At the top of a prosthetic knee's damper, the piston rod needs an eye that swings through about 148° on a pin. Taking the pin's centre as datum, a bought bush of 10 mm outside diameter and 12 mm length is pressed into the eye. The eye works in a fork 12.2 mm wide whose floor is 9 mm away. The rod's end face lies 16 mm below the centre; the rod is 12 mm thick and has an M8 × 1 thread 12 mm deep. The damper pushes with up to 10.6 kN and pulls with up to 8.4 kN. The place is exposed to sweat and rain. Quantity: 200 a year.

Push and pull both pass through a small eye, so I take 42CrMo4 steel, nickel plated against sweat. The eye has its own M8 × 1 stud, 9.8 mm long. A tapped hole of that depth in the eye, with 2 mm of run-out, would reach 4.2 mm from the pin's centre and break into the bush's seat, which has a radius of 5 mm.

At 12 mm wide the eye has 0.1 mm of play on each side of the fork and backs the bush over its whole length. Its 8 mm radius clears the fork's floor by 1 mm and leaves 3 mm of steel round the bush: 8.4 kN over 2 × 3 × 12 mm is 117 MPa. The weakest place is the stud's 6.6 mm relief, with 245 MPa. The body is milled and reamed first, then the stud is turned and threaded.

CAD program (build123d, mm):

```python
"""Rod eye."""

import math
from collections import namedtuple
from build123d import *

Bow = namedtuple("Bow", "u v r")  # in an outline: an arc to this point, clockwise if r is positive
Bore = namedtuple("Bore", "at along d depth pitch sink end", defaults=(0, 0, "point"))  # pitch: tapped; sink: countersink; end: point, jig, flat, ream, seat (flat and reamed), bore
INWARD = (0, 1, 0)
RUN_OUT = 2  # pitches of core hole under a thread
DRILL_POINT, JIG_POINT = 0.18, 0.3  # of the diameter: carbide, and the twist drill of a jig
BUSH_D = 10
BUSH_W = 12
EYE_R, EYE_DROP, EYE_SHANK = 8, 16, 13
ROD_STUD = 9.8
STUD = [(0, -ROD_STUD), (3.3, -ROD_STUD), (4, 0.7 - ROD_STUD), (4, -2), (3.3, -2), (3.3, 0)]  # M8 x 1, with z from the eye's shoulder
EYE_STUD = [(r, z - EYE_DROP) for r, z in STUD]
EYE_BORES = [Bore((0, -BUSH_W / 2, 0), INWARD, BUSH_D, BUSH_W + 1, sink=10.6, end="ream")]


def outline(points, plane=Plane.XY):
    """A closed sketch through corners (u, v), rounded corners (u, v, r), bows, and lists that a smooth curve passes."""
    def end(p):
        return (p[-1] if isinstance(p, list) else p)[:2]

    with BuildSketch(plane) as sketch:
        with BuildLine():
            for before, p in zip([points[-1], *points], points):
                if isinstance(p, list):
                    Spline(end(before), *p)
                elif isinstance(p, Bow):
                    RadiusArc(end(before), end(p), p.r)
                else:
                    Line(end(before), end(p))
        make_face()
        for p in points:
            if type(p) is tuple and len(p) == 3:
                fillet(sketch.vertices().sort_by_distance((*p[:2], 0))[0], p[2])
    return sketch.sketch


def hull(circles, grow=0):
    """The outline of a belt laid anticlockwise round circles (u, v, r)."""
    points = []
    for (u0, v0, r0), (u1, v1, r1) in zip(circles, [*circles[1:], circles[0]]):
        a = math.atan2(v1 - v0, u1 - u0) - math.acos((r0 - r1) / math.hypot(u1 - u0, v1 - v0))
        points.append((a, [(u + (r + grow) * math.cos(a), v + (r + grow) * math.sin(a)) for u, v, r in ((u0, v0, r0), (u1, v1, r1))]))
    belt = []
    for (u, v, r), (came, _), (goes, (leave, reach)) in zip(circles, [points[-1], *points], points):
        wrap, r = (goes - came) % math.tau, r + grow
        if wrap > 3:
            belt.append(Bow(u + r * math.cos(came + wrap / 2), v + r * math.sin(came + wrap / 2), -r))
        belt += [Bow(*leave, -r), reach]
    return belt


def prism(points, low, high, mode=Mode.ADD, plane=Plane.XY):
    return extrude(outline(points, plane.offset(low)), high - low, dir=plane.z_dir, mode=mode)


def across(points, y0, y1, mode=Mode.ADD):
    """An outline in x and z, drawn across the leg."""
    return prism(points, -y1, -y0, mode, Plane.XZ)


def turned(profile, mode=Mode.ADD):
    return revolve(outline(profile, Plane.XZ), Axis.Z, mode=mode)


def bores(holes):
    for h in holes:
        r, core, floor = h.d / 2, (h.d - h.pitch) / 2, h.depth + RUN_OUT * h.pitch
        mouth = [(h.sink / 2, 0), (r, h.sink / 2 - r)] if h.sink else [(r, 0)]
        run_out = [(core, h.depth), (core, floor)] if h.pitch else []
        section = Plane(h.at, z_dir=h.along)
        section = Plane(h.at, section.x_dir, -section.y_dir)
        tip = floor + 2 * core * {"point": DRILL_POINT, "jig": JIG_POINT}.get(h.end, 0)
        revolve(outline([(0, 0), *mouth, (r, h.depth), *run_out, (0, tip)], section), Axis(h.at, h.along), mode=Mode.SUBTRACT)


with BuildPart() as eye:
    across(hull([(0, 0, EYE_R), (0, -EYE_DROP - 1, EYE_SHANK / 2)]), -BUSH_W / 2, BUSH_W / 2)
    split(bisect_by=Plane.XY.offset(-EYE_DROP))
    turned([*EYE_STUD, (0, -EYE_DROP)])
    bores(EYE_BORES)

result = eye.part
```
